This plate closes the top of a quadcopter's chassis and, with a second plate 33.5 mm below, holds four arm hinges; 1,000 a year are needed. From the aircraft's centre (x left, y aft), 12 mm hinge bosses come through at (±61, -84) and (±73.5, 103.7), and M3 screws enter the hinges at (±47.1, -62.5), (±36.8, -74.8), (±48.6, -84), (±53.8, 77.7), (±43.9, 90.3) and (±61.6, 103.5), posts at (±32, -54), (±32, 28), (±32, 67) and (±38, 150), and the nose at (±28.5, -94.5) and (±37, -103). Each hinge puts up to 360 N into the plate's plane, a 44 mm square circuit board with 3 mm corner radii must pass through at (0, -12), the camera's leads come down near (0, -75), a battery socket with a 23 x 12.5 mm body and screws 31 mm apart sits at (0, 128), and a camera mount sweeps a 39 mm radius about (0, -128).

The main load lies in the plane, so a thin, strong sheet does the work: 7075-T6, 1.5 mm, laser-cut and anodised. Hinge bosses get 12.2 mm holes and so locate the hinges; the screws pass 3.4 mm holes and only clamp.

The board's window is 46 mm square. It leaves a strip 20 mm wide on each side, where 360 N gives 360 / (20 x 1.5) = 12 MPa on average. The stress gathers at the window's corners, so they have a 5 mm radius. Further windows save weight where no screw or boss needs the sheet; the one at (0, -68) also lets the camera's leads through.

In front, the edge is hollowed round the camera's sweep and comes no nearer than 39.4 mm to its axis. Two prongs run forward on either side to y = -108 and carry the nose's outer screws; they are about 10 mm wide at these screws and taper to 7 mm at the tip.

The model, in FreeCAD:

```python
"""Top plate."""

import math

import FreeCAD as App
import Part
from FreeCAD import Vector

FRONT_PIVOT = (61, -84)
FRONT_HEADING = -40
REAR_PIVOT = (74, 103)
REAR_HEADING = 38
REAR_LEAN = 3  # of a rear pivot about its arm; it lifts the folded propeller over the front one
M3_CLEAR = 3.4
FORK_H, PLATE_T = 32, 1.5  # space between the two plates, and thickness of each
INNER = FORK_H / 2  # inner faces of the plates
BODY_HALF = 45.5
TAIL_HALF = 48.5
WING = 16.5
BODY_FRONT = -88
TAIL_END = 160
TOP_INSET = 2.3
FRAME_X = 32
FRAME_YS = (-54, 28, 67)
DECK_POSTS = [(x, y) for y in FRAME_YS[:2] for x in (-FRAME_X, FRAME_X)]  # these posts also take the shell and the belly pan
REAR_POSTS = [(x, FRAME_YS[2]) for x in (-FRAME_X, FRAME_X)]
TAIL_POSTS = [(x, 150) for x in (-38, 38)]
PRONG, PRONG_OUT, PRONG_END = [(10, BODY_FRONT, 20), (30, -100, 20)], (34, 41.2), -108  # two prongs carry the nose, clear of the gimbal's swing
TOP_WINDOWS = [  # x, y, width, length, radius; the flight controller goes in through the second
    (0, -68, 40, 18, 8), (0, -12, 46, 46, 5), (0, 57, 42, 44, 8), (0, 108, 62, 14, 5), (-31, 128, 15, 16, 4), (31, 128, 15, 16, 4), (0, 147, 62, 13, 4)]
PILOT_D, PILOT_PLAY = 12, 0.2  # a boss on each face of a fork locates it in the plate
FRONT_BACK = -29
REAR_BACK = -36
FORK_SIDE = 14
FORK_NOSE = 12
FORK_BACK_SCREWS, FORK_SIDE_SCREW = (4.5, (-7.5, 8.5)), (-9.5, 8)  # from the back, and their v; u and v
WINDOW_FROM, CHEEK_WINDOW = 9, (-13.5, -0.5, 12, 3.2)  # lightens a fork: from its back; u of the end, middle, width, radius
XT90_Y = 128
XT90_SCREWS = 31
XT90_BODY = (23, 12.5)
NOSE_POSTS = [(s * x, y) for x, y in ((28.5, -94.5), (37, -103)) for s in (-1, 1)]


def rounded(corners):
    """A polygon; a third number rounds that corner."""
    points = [Vector(x, y, 0) for x, y, radius in corners]
    arcs = []
    for i, (x, y, radius) in enumerate(corners):
        corner = points[i]
        before = (points[i - 1] - corner).normalize()
        after = (points[(i + 1) % len(points)] - corner).normalize()
        half = before.getAngle(after) / 2
        reach = radius / math.tan(half)
        middle = corner + (before + after).normalize() * (radius / math.sin(half) - radius)
        arcs.append((corner + before * reach, middle, corner + after * reach))
    edges = []
    for i, arc in enumerate(arcs):
        edges.append(Part.Arc(*arc).toShape())
        edges.append(Part.LineSegment(arc[2], arcs[(i + 1) % len(arcs)][0]).toShape())
    return Part.Face(Part.Wire(edges))


def rectangle(width, height, radius):
    x, y = width / 2, height / 2
    return rounded([(-x, -y, radius), (x, -y, radius), (x, y, radius), (-x, y, radius)])


def both_sides(half):
    """The corners of the +x half, and their mirror image."""
    return half + [(-c[0], *c[1:]) for c in reversed(half)]


def slope(angle):
    return math.tan(math.radians(angle))


def span(size, middle=0):
    return middle - size / 2, middle + size / 2


def hinge_placement(pivot, heading):
    return App.Placement(Vector(pivot[0], pivot[1], 0), App.Rotation(Vector(0, 0, 1), heading))


def at_front(u, v, *radius):
    """A place at the front left hinge, in the body's plan."""
    p = hinge_placement(FRONT_PIVOT, FRONT_HEADING).multVec(Vector(u, v, 0))
    return (p.x, p.y, *radius)


def at_rear(u, v, *radius):
    p = hinge_placement(REAR_PIVOT, REAR_HEADING).multVec(Vector(u, v, 0))
    return (p.x, p.y, *radius)


def where_x(x, v, pivot, heading):
    """How far along a hinge its line v meets the body's line x."""
    return (x - pivot[0] + v * math.sin(math.radians(heading))) / math.cos(math.radians(heading))


def fork_screws(back):
    behind, across = FORK_BACK_SCREWS
    return [(back + behind, v) for v in across] + [FORK_SIDE_SCREW]


PILOT_SHIFT = (INNER + PLATE_T / 2) * slope(REAR_LEAN)  # where a leaning pivot passes a plate
TOP_PIVOTS = both_sides([FRONT_PIVOT, at_rear(0, PILOT_SHIFT)])
FORK_SCREWS = both_sides([at_front(u, -v) for u, v in fork_screws(FRONT_BACK)] + [at_rear(*p) for p in fork_screws(REAR_BACK)])
PLATE_SCREWS = FORK_SCREWS + REAR_POSTS + TAIL_POSTS
XT90_HOLES = [(x, XT90_Y) for x in span(XT90_SCREWS)]


def plate_side(inset):
    """A plate's edge from the front lobe to the tail."""
    half, wing, tail, nose = BODY_HALF - inset, WING - inset, TAIL_HALF - inset, FORK_NOSE
    return [at_front(nose, -FORK_SIDE, 3), at_front(nose, FORK_SIDE, nose - 1), at_front(where_x(half, FORK_SIDE, FRONT_PIVOT, FRONT_HEADING), FORK_SIDE, 4),
            at_rear(where_x(half, -wing, REAR_PIVOT, REAR_HEADING), -wing, 4), at_rear(nose, -wing, nose - 1), at_rear(nose, FORK_SIDE, 3),
            at_rear(where_x(tail, FORK_SIDE, REAR_PIVOT, REAR_HEADING), FORK_SIDE, 4), (tail, TAIL_END - inset, 3)]


def top_outline():
    root = at_front(where_x(PRONG_OUT[1], -FORK_SIDE, FRONT_PIVOT, FRONT_HEADING), -FORK_SIDE, 1)
    return rounded(both_sides(PRONG + [(x, PRONG_END, 3) for x in PRONG_OUT] + [root] + plate_side(TOP_INSET)))


def windows(rows):
    return [rectangle(*size).translated(Vector(x, y, 0)) for x, y, *size in rows]


def fork_window(back, way=(1, 1)):
    """In a cheek; way: the signs of its place in the sketch."""
    end, middle, width, radius = CHEEK_WINDOW
    centre = Vector(way[0] * (back + WINDOW_FROM + end) / 2, way[1] * middle, 0)
    return rectangle(end - back - WINDOW_FROM, width, radius).translated(centre)


def over_forks(pivot, heading, back):
    """Windows that match those in the cheeks of a pair of forks."""
    (x, y), hand = pivot, math.copysign(1, heading)
    return [fork_window(back, (side, hand)).transformed(hinge_placement((side * x, y), side * heading).toMatrix()) for side in (-1, 1)]


def top_windows():
    return windows(TOP_WINDOWS + [(0, XT90_Y, XT90_BODY[0] + 1.5, XT90_BODY[1] + 1.5, 4)]) + over_forks(REAR_PIVOT, REAR_HEADING, REAR_BACK)


TOP_HOLES = {M3_CLEAR: PLATE_SCREWS + DECK_POSTS + NOSE_POSTS + XT90_HOLES, PILOT_D + PILOT_PLAY: TOP_PIVOTS}

sheet = top_outline().extrude(Vector(0, 0, PLATE_T))
cutters = [window.extrude(Vector(0, 0, PLATE_T)) for window in top_windows()]
for d, places in TOP_HOLES.items():
    cutters += [Part.makeCylinder(d / 2, PLATE_T, Vector(x, y, 0)) for x, y in places]

result = sheet.cut(cutters)
Part.show(result)
```
